The autopilot, radio and satellite receiver of a survey drone must lift out together through a 94 mm wide hatch, which the ears for its cover's screws narrow to 69.5 mm. The autopilot stands over a 68 mm square window in the frame's upper plate, which needs bracing in shear; the other two stand on the plate behind it. From the window's centre, with y toward the tail, the frame offers M3 threads at x ±26.5, y ±48.4. The autopilot, 44 x 84 mm, sits on foam at the centre. The radio and receiver, each 44 mm long, are centred at x -16 and +16, y 78, and have M3 threads in their bases at (-9, -16) and (9, 16) from their centres, over 7 mm holes in the plate. The radio sheds 5 W through its base. A circuit board ends at y -64, the hatch at y 89, a mast flange starts at y 101, and leads rise through a slot 32 mm wide, from y -59 to -49, and at x ±36, y ±10. Lugs of the shell stand on the plate and reach in to x ±32.8 at y ±59.8. 100 a year.

One flat sheet can do all three jobs: carry the units, brace the window and lead away the radio's heat. I use 1.5 mm 6061, laser-cut, tumbled so that its edges can't chafe a lead, and anodised. Nylon would carry the units as well, but would neither stiffen the frame nor conduct 5 W.

The sheet is 64 mm wide and runs from y -54 to 100, just short of the mast's flange. At that width it passes the shell's lugs with 0.8 mm to spare on each side and the hatch's ears with 2.75 mm, and leaves 2 mm of the window open along each side. To leave, it lifts and slides forward. Its four frame screws lie beyond the window's front and rear edges, so the sheet ties those edges together. I leave it without a window of its own, since a hole in the middle would give back the shear stiffness.

Radio and receiver are screwed on from below through 3.4 mm holes, and the heads sink into the plate's 7 mm holes, so the sheet lies flat for heat. A notch 32 mm wide and 10 mm deep in the front edge keeps the lead slot open.

CAD program (FreeCAD, mm):

```python
"""Avionics carrier. Covers the window but for 2 mm at each side, braces it in shear, and lifts out through the hatch with autopilot, radio and receiver on it.

It lies on heat paste, as the radio does on it, and leads the radio's 5 W into the plates. With 3 W from the circuit board in front they go through
the root blocks, which clamp the arms, into the arms, in the rotors' wash: about 30 K of rise."""

import math
import FreeCAD as App
import Part
from FreeCAD import Vector

ARM_ANGLES = (225, 315, 45, 135)  # front right, front left, rear left, rear right, as the craft flies
M3_CLEAR = 3.4
CARRIER_T = 1.5
BLOCK_FROM = 48
BLOCK_HOLES = [(x, y) for y in (-15.5, 15.5) for x in (5, 21)]  # M3 threads in the root block that clamps each arm
LEAD_SLOT = (10, 32)
CARRIER_W = 64
CARRIER_Y = (-54, 100)
RADIO_AT = (-16, 78)
RECEIVER_AT = (16, 78)
CASE_HOLES = ((-9, -16), (9, 16))


def turn_xy(x, y, angle):
    a = math.radians(angle)
    return x * math.cos(a) - y * math.sin(a), x * math.sin(a) + y * math.cos(a)


def on_blocks(holes):
    """Where these holes of a root block lie on the plates, for all four arms."""
    return [turn_xy(BLOCK_FROM + x, y, a) for a in ARM_ANGLES for x, y in holes]


def moved(points, x, y):
    return [(px + x, py + y) for px, py in points]


CARRIER_SCREWS = [p for p in on_blocks(BLOCK_HOLES[0::2]) if abs(p[0]) < abs(p[1])]
CASE_SCREWS = moved(CASE_HOLES, *RADIO_AT) + moved(CASE_HOLES, *RECEIVER_AT)


def bosses(points, d, z0, z1):
    """Upright round bosses from z0 to z1."""
    return [Part.makeCylinder(d / 2, abs(z1 - z0), Vector(x, y, min(z0, z1))) for x, y in points]


def plate(size, radius, thickness, at=(0, 0)):
    box = Part.makeBox(size[0], size[1], thickness, Vector(at[0] - size[0] / 2, at[1] - size[1] / 2, 0))
    upright = [e for e in box.Edges if e.BoundBox.ZLength > thickness / 2]
    return box.makeFillet(radius, upright)


front, back = CARRIER_Y
part = plate((CARRIER_W, back - front), 4, CARRIER_T, (0, (front + back) / 2))
part = part.cut(plate((LEAD_SLOT[1], 2 * LEAD_SLOT[0]), 4, CARRIER_T, (0, front)))
part = part.cut(bosses(CARRIER_SCREWS + CASE_SCREWS, M3_CLEAR, 0, CARRIER_T))

result = part
Part.show(result)
```
